A driven 3 mm hexagon shaft, 3.46 mm over its corners, crosses a toy vehicle at up to 26 rpm. Three plastic parts on each side must be able to fold about the same axis without rubbing on it. Design the bearing that separates them; 40,000 a year.

Distances are from the vehicle's centre plane. The gear case offers a 4.9 mm seat, with a shoulder at 13.6 mm and its mouth at 18.6 mm. Two frame bearings and a yoke arm follow, all bored 5.0 mm, and the yoke's outer face is at 27.0 mm. A sprocket hub turns with the shaft from 28.1 mm outward. The part must go in from outside by hand and stay in without a fastener.

A stalled chain pulls with 54 N, 33.6 mm out. A hand on the vehicle presses the two frame bearings on it with about 35 N each, one forward and one back. Indoor use, greased once.

The shaft runs inside and the plastic folds outside, so this is a plain tube with a flange. Its outside is 4.8 mm, which slips into the 4.9 mm seat and leaves 0.2 mm in the folding parts. The 3.6 mm bore clears the hexagon's corners by 0.14 mm. That leaves a 0.6 mm wall, thin for plastic but sound in brass, which also runs well against steel.

The tube is 13.5 mm long under the flange. It meets the case's shoulder with the flange at 27.1 mm, 0.1 mm off the yoke. The flange is 0.8 mm thick and ends 0.2 mm short of the sprocket hub, which therefore keeps the bush in. At 6.2 mm across it cannot pass through the yoke.

At 40,000 a year it is cold headed from wire: the flange is upset, and the bore is sunk from both ends and pierced. Turning would cut the whole bore to chips. A tapered tip and a chamfered mouth help the builder to fit bush and shaft.

The part in CadQuery (millimetres):

```python
"""Bush. Flanged brass bush: the shaft runs in it, frames and yoke turn on it. Its flange, on z = 0, is caught between yoke and sprocket."""

import cadquery as cq

LEAD_IN = 0.3
BUSH_D, BUSH_BORE, BUSH_FLANGE_D, BUSH_FLANGE_T, BUSH_EDGE, BUSH_FROM, BUSH_TO = 4.8, 3.6, 6.2, 0.8, 0.2, 13.6, 27.1

length = BUSH_TO - BUSH_FROM
result = (
    cq.Workplane("XZ")
    .polyline([
        (BUSH_BORE / 2, -length),
        (BUSH_D / 2 - BUSH_EDGE, -length),
        (BUSH_D / 2, 2 * BUSH_EDGE - length),
        (BUSH_D / 2, 0),
        (BUSH_FLANGE_D / 2, 0),
        (BUSH_FLANGE_D / 2, BUSH_FLANGE_T),
        (BUSH_BORE / 2 + LEAD_IN, BUSH_FLANGE_T),
        (BUSH_BORE / 2, BUSH_FLANGE_T - LEAD_IN),
    ])
    .close()
    .revolve(360, (0, 0, 0), (0, 1, 0))
)
```
